A vehicle's front axle rocks on a pin held by two flanged housings, one at each end. The welded frame between them varies by up to 0.5 mm at each seat, yet the axle needs 0.5 mm of end float on each side. A spacer under each flange must take up the difference.

- Housing: Ø200 flange, Ø130 spigot through the frame plate.
- Frame: machined seat, Ø206.
- Four M12 screws at 45° on Ø165 clamp the joint; they pass through Ø13.5 holes.
- The spigot carries the axle load. The spacer is only clamped.
- Selected and fitted once, at assembly.
- 24 a year, with a nominal thickness of 1 mm.

The fitter measures the gap and picks a thickness, so the part should be cheap enough to keep in several gauges. Flat rings laser cut from S235 sheet serve: 1 mm nominal, with 0.5 to 1.5 mm covering the frame's variation.

A full ring, Ø200 outside, supports the flange right to its edge and stays inside the Ø206 seat. Small pieces under the screws alone would let the flange bend between them.

The Ø131 bore clears the spigot by 0.5 mm all round, so the spigot still centres in the frame and the ring takes no part in it. The four Ø13.5 holes match the housing's. I leave the steel bare and oil it: a coating would add thickness to a part that is chosen for its thickness.

The model, in OpenSCAD:

```openscad
// Pivot shim.

$fn = 256;

CLEAR_12 = 13.5; // ISO 273
SHIM_T = 1;
PIVOT_SPIGOT = 130;
PIVOT_FLANGE = 200;
PIVOT_PCD = 165;

module ring(d, count, start = 0) {
    for (k = [0 : count - 1])
        rotate(start + 360 * k / count)
            translate([d / 2, 0])
                children();
}

linear_extrude(SHIM_T)
    difference() {
        circle(d = PIVOT_FLANGE);
        circle(d = PIVOT_SPIGOT + 1);
        ring(PIVOT_PCD, 4, 45)
            circle(d = CLEAR_12);
    }
```
